The stainless front panel of a laboratory instrument is to carry a light grey band across nearly its full width. We make 800 instruments a year.

Datum, mm: middle of the instrument at bench level; x right, z up.

- Centre the band at x 0, z 133.
- The panel's face is curved at R899.5 about a vertical axis up to x ±162, then flat. Its end folds begin at x ±168.7.
- The panel's top edge is at z 160.7. A name plate below reaches up to z 53.5.
- The bezel above has its face at R900 about the same axis; the band should lie flush with it.
- The band must stay down at its ends and corners when the panel is wiped.

A band that only has to be seen and wiped needs no screws or frame. I cut it by laser from self-adhesive polycarbonate film and curve it to the panel.

The film is 0.5 mm thick, exactly the step between the panel at R899.5 and the bezel at R900, so the two faces line up. The panel bends in one direction only, and flat film follows that without wrinkles. The bend strains the film's surface by just 0.25 / 900 = 0.03%, so it hardly pulls on the adhesive.

At 330 mm long the band stops 3.7 mm short of each end fold. Carried round the fold it would try to spring off. The corners have a 5 mm radius, since a sharp corner is the first place a cloth lifts. The band is 32 mm high, which leaves 11.7 mm of bare panel above it.

The model, in FreeCAD:

```python
"""Stripe plate."""

import FreeCAD as App
import Part
from FreeCAD import Vector

FRONT = -245
BOW = 900
BELT = 161  # the bezel meets the front panel
STRIPE = (330, 32)
STRIPE_Z = 133
FILM = 0.5

width, height = STRIPE
depth = -2 * FRONT
outline = Part.makeBox(
    width, depth, height, Vector(-width / 2, -depth, STRIPE_Z - height / 2)
)
corners = [e for e in outline.Edges if abs(e.BoundBox.YLength - depth) < 0.01]
outline = outline.makeFillet(5, corners)

center = Vector(0, FRONT + BOW, 0)
label = Part.makeCylinder(BOW - 0.5 + FILM, BELT, center)
label = label.cut(Part.makeCylinder(BOW - 0.5, BELT, center))
label = label.common(outline)

result = label
Part.show(result)
```
